This air bellows forms the last stretch of a long finger's actuator on a rehabilitation glove, and bends the fingertip. Measured along its axis, 11 mm above the cloth, collars with 9 mm bores and 6.5 mm length hold it at 0, 16.9 and 36.4 mm. Its open end must seal for good on an 8 mm polypropylene seat that runs from 0.4 to 3.25 mm. The far end is closed and held in a cap's groove, 11.8 mm across, from 39.65 to 41.85 mm. The fingertip joint lies between the last two collars and bends 70°, for which the bellows must grow there by 17 mm. At 100 kPa it must still push with 9 N when bent. Pressure runs from -55 to 120 kPa. Make 60,000 a year.

A thin hollow part with folds and one closed end calls for extrusion blow moulding, which needs no core. The material is a PP-EPDM elastomer of 75 Shore A: soft enough to unfold, and weldable to the seat.

The folds are 17 mm over the crests, 11 mm at the roots and 2.6 mm in pitch, with a 0.5 mm wall. Their mean diameter of 14 mm gives 154 mm², so 15.4 N at 100 kPa, which leaves room for the folds' own spring. Each fold can open by about 4.8 mm. Five lie over the joint and hold 24 mm for the 17 mm needed; four more fill the first bay.

The plain lands under the second and third collars are 0.8 mm thick. At 7 MPa stiffness such a land buckles at roughly 0.92 x 7 x (0.8 / 4.1)^2.5 x 4.1 / 6.5 = 0.07 MPa of vacuum, whereas a 0.5 mm one would fold at about 0.02 MPa. An 11.6 mm knob, blown in one with the rest, shuts the end and locks in the cap.

CAD program (CadQuery, mm):

```python
"""End bellows."""

import math
from itertools import accumulate
import cadquery as cq

LARGE, SMALL = (8.5, 5.5, 2.6, 0.8, 0.4), (7.7, 4.5, 2.2, 0.8, 0.25)
BELLOWS_WALL, LAND_R, LAND_WALL, KNOB_R = 0.5, 4.5, 0.8, 5.8
BELLOWS = {
    "Root bellows": (LARGE, (5, 4, 4)), "Bellows": (LARGE, (4, 4)), "End bellows": (LARGE, (4, 5)),
    "Small root bellows": (SMALL, (4, 4, 4)), "Small bellows": (SMALL, (3, 3)), "Small end bellows": (SMALL, (6,)),
    "Thumb bellows": (LARGE, (5, 3, 3, 3)), "Short end bellows": (LARGE, (3, 5)),
}
COLLAR_L = 6.5
CAP_L = 10
LEG_PLAY = 0.1
CAP_WALL = 1.3
GROOVE_END = CAP_L - COLLAR_L / 2 - CAP_WALL
STOP_L = 0.8


def lands(kind):
    """The middles of a bellows' collars, from its first."""
    (_, _, pitch, *_), bays = BELLOWS[kind]
    return [0, *accumulate(folds * pitch + COLLAR_L for folds in bays)]


def way(degrees):
    return cq.Vector(math.cos(math.radians(degrees)), math.sin(math.radians(degrees)))


def tangent(a, b):
    """Heading of the straight run from one turn (centre, radius) to the next."""
    run = cq.Vector(b[0]) - cq.Vector(a[0])
    lean = math.asin((a[1] - b[1]) / run.Length)
    return math.degrees(math.atan2(run.y, run.x) + lean)


def taut(turns, layer=0.0):
    """The ends of the straight runs of a line drawn taut round the turns, a layer further out; a negative radius is a hollow. The first and the last turn only mark its ends."""
    points = []
    for pair in zip(turns, turns[1:]):
        side = way(tangent(*pair) - 90)
        points += [cq.Vector(centre) + side * (radius + layer) for centre, radius in pair]
    return points


def follow(profile, points):
    """Draws on from the first point, by straight runs and tangent arcs in turn."""
    for k, point in enumerate(points[1:]):
        if k % 2:
            profile = profile.tangentArcPoint((point.x, point.y), relative=False)
        else:
            profile = profile.lineTo(point.x, point.y)
    return profile


def skin(turns, thickness):
    near, far = taut(turns), taut(turns, thickness)[::-1]
    profile = follow(cq.Workplane("XZ").moveTo(near[0].x, near[0].y), near)
    return follow(profile.lineTo(far[0].x, far[0].y), far).close()


def is_shut(kind):
    return "end" in kind.lower()


def fold_turns(kind):
    """The outside of a bellows in r and z, as turns."""
    (crest_r, root_r, pitch, crest_round, root_round), bays = BELLOWS[kind]
    hollow = lambda r, z: ((r + root_round, z), -root_round)
    crest = lambda r, z: ((r - crest_round, z), crest_round)
    middles = lands(kind)
    turns = [hollow(LAND_R, STOP_L / 2)]
    for folds, middle in zip(bays, middles):
        for k in range(2 * folds + 1):
            z = middle + (COLLAR_L + k * pitch) / 2
            turns.append(crest(crest_r, z) if k % 2 else hollow(root_r if 0 < k < 2 * folds else LAND_R, z))
    if not is_shut(kind):
        return [*turns, hollow(LAND_R, middles[-1] - STOP_L / 2)]
    return [*turns, hollow(LAND_R, middles[-1] + COLLAR_L / 2), *(crest(r, middles[-1] + GROOVE_END - LEG_PLAY - crest_round) for r in (KNOB_R, crest_round))]


def land_sections(kind):
    """The plain lands stay thicker than the folds, and so stand under vacuum."""
    width = LAND_WALL - BELLOWS_WALL / 2
    middles = lands(kind)[1:None if is_shut(kind) else -1]
    return (
        cq.Workplane("XZ")
        .pushPoints([(LAND_R - LAND_WALL + width / 2, middle) for middle in middles])
        .rect(width, COLLAR_L)
    )


kind = "End bellows"

tube = skin(fold_turns(kind), -BELLOWS_WALL).revolve(360, (0, 0, 0), (0, 1, 0))
tube = tube.union(land_sections(kind).revolve(360, (0, 0, 0), (0, 1, 0)))

result = tube
```
